A robot vacuum cleaner drags a wet cloth under its rear half. The user peels it off, washes it and puts it back. Datum: robot's centre on the floor; x forward (mm).

- It hangs by hook tape under a flat plate whose underside is 4 above the floor.
- Plate: rear arc of radius 160 about the datum. Front edge at x −8 out to 95 each side, and at x −42 beyond that.
- Water drips from four spouts at x −15, at 10 and 59 each side.
- A small roller with its cheeks reaches down almost to the floor through the plate, in an opening from x −143 to −122, 23 wide.
- The plate presses with about 4 N and floats 2 up and 1.5 down.
- The plate's hard edge must not scrape floors.
- 300,000 a year, and more as spares.

The cloth has to fill the 4 mm between plate and floor, so I take a microfibre fabric 4 mm thick. It soaks up the drips and spreads them, and its looped back holds on hook tape without any sewn fittings.

The outline follows the plate but stands 2 mm beyond it all round. A cloth put on slightly askew then still covers the plate's hard edge. Its front edge at x −6 lies ahead of the spouts, so all four drip onto fabric and the robot's motion draws the water back through it.

One window, 21 × 23 mm, lets the roller through. It has the size of the plate's opening, which also shows the user how the cloth goes on. The piece is flat, so it is cut from the roll with a heated steel-rule die, outline and window in one stroke. The heat melts the fibres together along the cut, which would otherwise fray in the wash.

The model, in OpenSCAD:

```openscad
// Mop cloth.

$fn = 96;

THIN = 2.0;  // thickness of the robot's bottom cover
COVER_Z = 10;  // ground clearance
FLOOR_Z = COVER_Z + THIN;
CASTER_W = 13;
TAIL_X = -135;
TAIL_D = 12;
TAIL_RAMP = 13;
CLOTH_T = 4;
MOP_Z = 4;
MOP_R = 160;
MOP_X = -8;
MOP_STEP = [-42, 95];
MOP_CORNER = 6;

FORK_CHEEK = CASTER_W / 2 + 0.5;

module rect(x0, x1, y0, y1, radius) {
    offset(r = radius) offset(delta = -radius)
        translate([x0, y0]) square([x1 - x0, y1 - y0]);
}

module mop_plan(grow = 0) {
    x = MOP_STEP[0];
    y = MOP_STEP[1];
    intersection() {
        circle(r = MOP_R + grow, $fn = 360);
        offset(r = grow)
            offset(r = -MOP_CORNER) offset(delta = MOP_CORNER)  // inner corners
            offset(r = MOP_CORNER) offset(delta = -MOP_CORNER)  // outer corners
            polygon([
                [-200, -200], [x, -200], [x, -y], [MOP_X, -y],
                [MOP_X, y], [x, y], [x, 200], [-200, 200]
            ]);
    }
}

module tail_window() {
    translate([0, 0, -1])
        linear_extrude(height = FLOOR_Z + 1)
            rect(TAIL_X - TAIL_D / 2 - 2, TAIL_X + TAIL_RAMP,
                 -FORK_CHEEK - 4.5, FORK_CHEEK + 4.5, 2);
}

difference() {
    translate([0, 0, MOP_Z - CLOTH_T])
        linear_extrude(height = CLOTH_T)
            mop_plan(2);
    tail_window();
}
```
